Side wall for the middle and rear of a quadcopter's bay; it keeps grass off the boards outdoors. Datum: rotor-square centre, x aft, right is +y; z from the lower deck's top, mm.
- Decks: lower z -3 to 0, upper z 25 to 27. The upper deck's edge lies at y 25 as far as x 37.7, at y 17.4 from x 44.3 to 74.5 and at y 21.4 from x 81.5 to 110; aft of x 45 the lower deck's edge is 0.1 further in, but from x -40 to 40 it lies at y 28 or more.
- Standoffs 5 across at (-34, 20), (34, 20), (105.5, 17). On the first, a front cover's eye takes z 23 to 25. On the last, a sleeve fills z 0 to 23.
- Front cover ends at x -29, where its lower edge is at z 10.5; tail block starts at x 110.3.
- Motor leads, 3 thick, leave at x -32 to -16 and 16 to 34, below z 6.
- Battery straps, 20 wide and 1.5 thick, pass under the upper deck at x 0 and 65.
- A hot video transmitter lies at x 47 to 85, z 2 to 8.5.
- The upper board, z 12.7 to 14.3, has a USB socket at x 3.5 that a plug must reach from outside.
- No screws of its own; 3,000 a year.

A moulded shell, 1.5 mm thick but only about 1 mm on the sloping tops of the lead hoods, fits round all these passages in one piece, and ASA keeps its strength in sunlight.

Four eyes with 5.5 mm holes drop over the standoffs, and the upper deck holds them down. The front eye sits at z 21 to 23, under the front cover's eye, and so ties the seam. The middle standoff has two eyes to stop the wall swinging, and the last eye fills the 2 mm above the tail sleeve. The holes need slides in the mould.

The lower edge rises to z 6.5 over both groups of leads, and the wall bulges to y 34 there as a hood. The upper edge dips to z 22.5 at each strap, leaving 2.5 mm for 1.5 mm of webbing. A window 28.5 × 16 mm cools the transmitter; another, 18 × 9 mm, opens beside the boards and lets a plug into the USB socket.

The part in CadQuery (millimetres):

```python
"""Right rear cover. Here z = 0 is the ground under the aircraft, 18 mm below the lower deck's top."""

import cadquery as cq

BUMPER_H = 5
CLAMP_T = 3
ARM_T = 7
DECK_T = 3
BAY = 25
TOP_T = 2
CLAMP_Z = BUMPER_H
ARM_Z = CLAMP_Z + CLAMP_T
DECK_Z = ARM_Z + ARM_T
BAY_Z = DECK_Z + DECK_T
TOP_Z = BAY_Z + BAY
ROOF_Z = TOP_Z + TOP_T
STANDOFF_D = 5
MID_POST = (34, 20)
TAIL_POST = (105.5, 17)
FRONT_POST = (-MID_POST[0], MID_POST[1])
COVER_WALL, COVER_INNER_Y = 1.5, 14.2
WAIST = [(38.5, 26.7), (45, 19.1), (74, 19.1), (81, 23.1), (118, 23.1)]
HOODS = [(-45, 26.7), (-31, 26.7), (-15, 34), (-6, 31), (6, 31), (15, 34), (31, 26.7)]
SHOULDER = [(-45, 26.7), (-17.5, 26.7), (-16.5, 26.7), (-6, 26.7), (6, 26.7), (16.5, 26.7), (17.5, 26.7)]
REAR_ROWS = [(6, HOODS + WAIST), (27, HOODS + WAIST), (34, SHOULDER + WAIST), (54, SHOULDER + WAIST)]
SEAM_X = -28.8
REAR_SIDE = [(SEAM_X, 28.3), (-32.5, 26.5), (-32.5, 24.5), (-16, 24.5), (-15.5, BAY_Z + 0.2), (15.5, BAY_Z + 0.2), (16, 24.5), (34, 24.5), (38, BAY_Z + 0.2), (45.5, BAY_Z + 0.2), (45.5, DECK_Z), (110, DECK_Z), (110, ROOF_Z),
             (78, ROOF_Z), (76.5, 40.5), (53.5, 40.5), (52, ROOF_Z), (13, ROOF_Z), (11.5, 40.5), (-21, 40.5), (-23, ROOF_Z), (SEAM_X, ROOF_Z)]
REAR_WINDOWS = [[(-5.5, 28.5), (12.5, 28.5), (12.5, 37.5), (-5.5, 37.5)], [(51, 20), (79.5, 20), (79.5, 33), (74, 33), (70, 36), (55, 36), (51, 31)]]  # USB socket, video transmitter
EYE_T, EYE_W, EYE_REACH, EYE_D = 2, 8.6, 4, STANDOFF_D + 0.5  # eyes round the standoffs
EYE_TOP = TOP_Z - EYE_T / 2
REAR_EYES = [(FRONT_POST, EYE_TOP - EYE_T), (MID_POST, EYE_TOP), (MID_POST, 30), (TAIL_POST, EYE_TOP)]


def inset(line, by):
    """A plan line moved inward, toward the middle of the aircraft, with mitred corners."""
    normals = [cq.Vector(b[1] - a[1], a[0] - b[0], 0).normalized() for a, b in zip(line, line[1:])]
    mitres = [(p + q) * (1 / (1 + p.dot(q))) for p, q in zip([normals[0], *normals], [*normals, normals[-1]])]
    return [(x + by * m.x, y + by * m.y) for (x, y), m in zip(line, mitres)]


def faceted(rows, by=0.0):
    """All that lies inside a cover's facets, or inside a surface that far under them."""
    lines = [(z, inset(line, by)) for z, line in rows]
    wires = [
        cq.Wire.makePolygon([cq.Vector(x, y, z) for x, y in [*line, (line[-1][0], by), (line[0][0], by)]], close=True)
        for z, line in lines
    ]
    return cq.Workplane(obj=cq.Solid.makeLoft(wires, True))


def side_view(points, radius=0.0):
    """An outline (x, z) drawn out across the right half of the aircraft."""
    body = cq.Workplane("XZ", origin=(0, COVER_INNER_Y, 0)).polyline(points).close().extrude(-30)
    return body.edges("|Y").fillet(radius) if radius else body


def under_seam():
    """The front cover's room, where the rear cover's first eye reaches under it."""
    (x, y), z = REAR_EYES[0]
    return cq.Workplane(origin=(x - EYE_W / 2 - 0.4, y + EYE_REACH + 0.6, z - EYE_T / 2)).box(
        SEAM_X - x + EYE_W / 2 + 0.4, 8, EYE_T, centered=False
    )


lugs = cq.Workplane()
for eye in REAR_EYES:
    (x, y), z = eye
    stretch = EYE_W if eye == REAR_EYES[0] else 0
    lugs = lugs.union(
        cq.Workplane("XZ", origin=(x, y - EYE_REACH, z))
        .rect(EYE_W, EYE_T - 0.3)
        .workplane(offset=-(EYE_REACH + 8))
        .moveTo(stretch / 2, 0)
        .rect(EYE_W + stretch + 0.6, EYE_T)
        .loft()
    )
lugs = lugs.cut(under_seam())

cover = (
    faceted(REAR_ROWS)
    .intersect(side_view(REAR_SIDE))
    .cut(faceted(REAR_ROWS, COVER_WALL))
    .union(lugs.intersect(faceted(REAR_ROWS, COVER_WALL - 0.3)))
)
for window in REAR_WINDOWS:
    cover = cover.cut(side_view(window, 1))
for (x, y), z in REAR_EYES:
    cover = cover.cut(cq.Workplane(origin=(x, y, z)).cylinder(EYE_T + 0.2, EYE_D / 2))

result = cover
```
